The free end of a sheet steel hood would shake when its machine moves, so its rear cover is screwed to an aluminium arm at two points. This part fills the gap at one of them.

- The gap between the cover's inner face and the arm is 8.5 mm.
- An M5 screw passes through cover and gap into the arm, and clamps with about 5 kN.
- The cover is 1.5 mm mild steel, painted. The part must stay on it when it is taken off.
- The screw's axis is 10 mm from the arm's end.
- 120 a year.

The part only has to keep two faces apart under a screw, so a short tube does the job. Mild steel S235 can be welded to the cover, and then cannot fall into the machine when the cover comes off. It is sawn from stock tube, tumbled to remove burrs, welded to the bare cover and then powder coated with it, since a coated tube would not weld soundly.

The length equals the gap, 8.5 mm, so the screw pulls the cover tight without denting it.

A tube of 10 mm with a 2 mm wall has a 6 mm bore. That leaves the M5 screw 0.5 mm of room a side. Its 5 mm radius stays well inside the arm's end, 10 mm away.

The ring's area is π/4 x (10² - 6²) = 50 mm². A clamp force of 5 kN presses it with 100 MPa, less than half the steel's yield strength of 235 MPa.

The model, in CadQuery:

```python
"""Hood stay."""

import cadquery as cq

FACE_Y, HOOD_DEEP, HOOD_T = -41, 146, 1.5
HOOD_REAR = FACE_Y + HOOD_DEEP
ARM_FACE = 45
ARM_T = 50
STAY_D, STAY_WALL, STAY_L = 10, 2, HOOD_REAR - HOOD_T - ARM_FACE - ARM_T


def make_hood_stay():
    return (
        cq.Workplane("XY")
        .circle(STAY_D / 2)
        .circle(STAY_D / 2 - STAY_WALL)
        .extrude(STAY_L)
    )


result = make_hood_stay()
```
